A hard key cap moves 0.9 mm before it meets its stops, but the small switch under it has only 0.3 mm of travel. Something soft has to sit between them.

- Seat: a blind bore in the cap, 3.8 mm across, open downward.
- Switch: the plunger's top, 2.6 x 0.9 mm, lies 3.1 mm below the bore's end with the key released. It clicks at 2.2 N.
- The stack of parts can be 0.24 mm out either way.
- The switch must never see more than about 9 N.
- It must stay in the cap during assembly without glue.
- 30,000 a year, used indoors.

Of the 0.9 mm stroke, 0.1 is gap and 0.3 is switch travel, which leaves 0.5 mm to be squeezed. With the tolerance against us it is 0.74 mm.

A silicone disc of 60 Shore A gives about 12 N/mm under the plunger. That makes 6 N at full stroke and 12 x 0.74 = 8.9 N at worst, just inside the limit. The click comes after 2.2 / 12 = 0.18 mm of squeeze, so it still feels crisp. Silicone also springs back after years of pressing.

The disc is 3 mm thick, which leaves 0.1 mm of air above the released plunger at nominal size. With the tolerance against us it rests on the plunger and pushes it in by up to 0.24 - 0.1 = 0.14 mm, short of the 0.3 mm at which the switch clicks. At 3.9 mm across it is 0.1 larger than the bore and holds by its own grip. The disc has to be moulded. Cutting it from sheet with a die would save the mould, but 3 mm silicone sheet is commonly 0.3 mm out in thickness. That alone makes 12 x 0.8 = 9.6 N, over the limit, and a die-cut edge is not true enough for a grip of 0.1 mm. A precision mould holds the thickness within about 0.1 mm, which leaves 0.14 mm of the stack's 0.24 to the other parts, and the diameter within about 0.08 mm.

CAD program (FreeCAD, mm):

```python
"""Key buffer."""

import FreeCAD as App
import Part
from FreeCAD import Vector

BUFFER_D, BUFFER_T = 3.9, 3
diameter = BUFFER_D
thickness = BUFFER_T

flat = Part.makeCylinder(diameter / 2, thickness)

result = flat
Part.show(result)
```
